This cap closes the plain end of an underwater vehicle's electronics tube at 300 m, and must stand 4.5 MPa, one and a half times the pressure there; it is opened for service, and 60 are needed a year. The aluminium tube is 140 mm outside, with a 124 mm bore for two O-rings of 3.5 mm cord, a mouth widened to 125.5 mm over its first 8.5 mm, and five evenly spaced 4.5 mm countersunk holes 5.5 mm from its end. Two zinc discs, 20 mm across and 6 mm thick, sit on the cap's outer face 30 mm to each side of its centre, and a plate with openings for them stands 12 mm behind the tube's end, held by four screws; it is taken off before the cap.

Water pushes the cap in with 4.5 × π/4 × 124² = 54 kN, so a flange lands on the tube's end and the screws carry nothing. The cap is turned from aluminium, like the tube, and anodised. Its M4 threads are plugged meanwhile, for the oxide insulates: only through bare threads do the zincs protect the cap, and the screws earth it to the tube.

Its plate is 17 mm thick, 6 mm of flange and 11 mm inside the tube. As a simply supported disc it sees 1.24 × 4.5 × (62/17)² = 74 MPa. The zincs' M4 holes stop 8 mm short of the inner face. Behind the plate the spigot is hollowed to 106 mm to save weight.

Two grooves of 118.3 mm diameter squeeze the O-rings by 19%. They lie deeper than the five radial M4 threads, so the screws can't leak. A step on the spigot fills the tube's wide mouth.

Two O-rings hold a cap fast. The flange is therefore 146 mm across, with room for two M5 threads; screws driven through them against the tube's end push the cap out.

The model, in CadQuery:

```python
"""Rear cap."""

from math import cos, radians, sin
import cadquery as cq

SIDES = (1, -1)  # port, starboard
PITCH = {4: 0.7}  # ISO metric coarse
LEAD_IN = 0.5


def polar(r, angle):
    return r * cos(radians(angle)), r * sin(radians(angle))


ZINC_TAP = 7.5
HOUSING_D = 140
SPIGOT_D = 123.9
SPIGOT_BORE = 106
GROOVE_D, GROOVE_W = 118.3, 4.8
HULL_FLANGE, HULL_SPIGOT, HULL_FLOOR, HULL_GROOVES = 6, 30, 11, (12, 20)
HULL_SCREW_Z, HULL_SCREW_ANGLES, HULL_MOUTH = 5.5, range(18, 360, 72), (125.5, 8.5)  # the wider mouth lets the O-rings past the screw holes
HULL_FLANGE_D, JACK_R, REAR_ZINC_Y = 146, 66.5, 30  # two M5 screws, driven against the tube's end, push a cap out


def tapped(plane, d, depth):
    """A blind tapped hole along the plane's normal, with the drill that goes before the tap."""
    pitch = PITCH[d]
    thread = cq.Workplane(plane).circle(d / 2).extrude(depth)
    drill = cq.Workplane(plane).circle((d - pitch) / 2).extrude(depth + 2 * pitch)
    return thread.union(drill)


def hull_cap():
    wide, deep = HULL_MOUTH
    profile = [
        (0, -HULL_FLANGE),
        (HULL_FLANGE_D / 2 - 1.5, -HULL_FLANGE),
        (HULL_FLANGE_D / 2, -HULL_FLANGE + 1.5),
        (HULL_FLANGE_D / 2, -LEAD_IN),
        (HULL_FLANGE_D / 2 - LEAD_IN, 0),
        # What fills a tube's wider mouth, from the flange on.
        ((wide - 0.1) / 2, 0),
        ((wide - 0.1) / 2, deep - 0.5),
        (SPIGOT_D / 2, deep + 0.5),
        (SPIGOT_D / 2, HULL_SPIGOT - 3),
        (SPIGOT_D / 2 - 0.8, HULL_SPIGOT),
        (SPIGOT_BORE / 2 + 1, HULL_SPIGOT),
        (SPIGOT_BORE / 2, HULL_SPIGOT - 1),
        (SPIGOT_BORE / 2, HULL_FLOOR),
        (0, HULL_FLOOR),
    ]
    cap = cq.Workplane("XZ").polyline(profile).close().revolve(360, (0, 0, 0), (0, 1, 0))

    for z in HULL_GROOVES:
        groove = (
            cq.Workplane("XY", origin=(0, 0, z))
            .circle(HOUSING_D / 2)
            .circle(GROOVE_D / 2)
            .extrude(GROOVE_W)
        )
        cap = cap.cut(groove)

    # Holes that point at the z axis.
    for a in HULL_SCREW_ANGLES:
        plane = cq.Plane(
            origin=(*polar(wide / 2, a), HULL_SCREW_Z),
            xDir=(0, 0, 1),
            normal=(*polar(-1, a), 0),
        )
        cap = cap.cut(tapped(plane, 4, 10))

    jacks = (
        cq.Workplane("XY", origin=(0, 0, -HULL_FLANGE))
        .pushPoints([(s * JACK_R, 0) for s in SIDES])
        .circle(5 / 2)
        .extrude(HULL_FLANGE)
    )
    return cap.cut(jacks)


cap = hull_cap()
for s in SIDES:
    cap = cap.cut(tapped(cq.Plane(origin=(s * REAR_ZINC_Y, 0, -HULL_FLANGE)), 4, ZINC_TAP))

result = cap
```
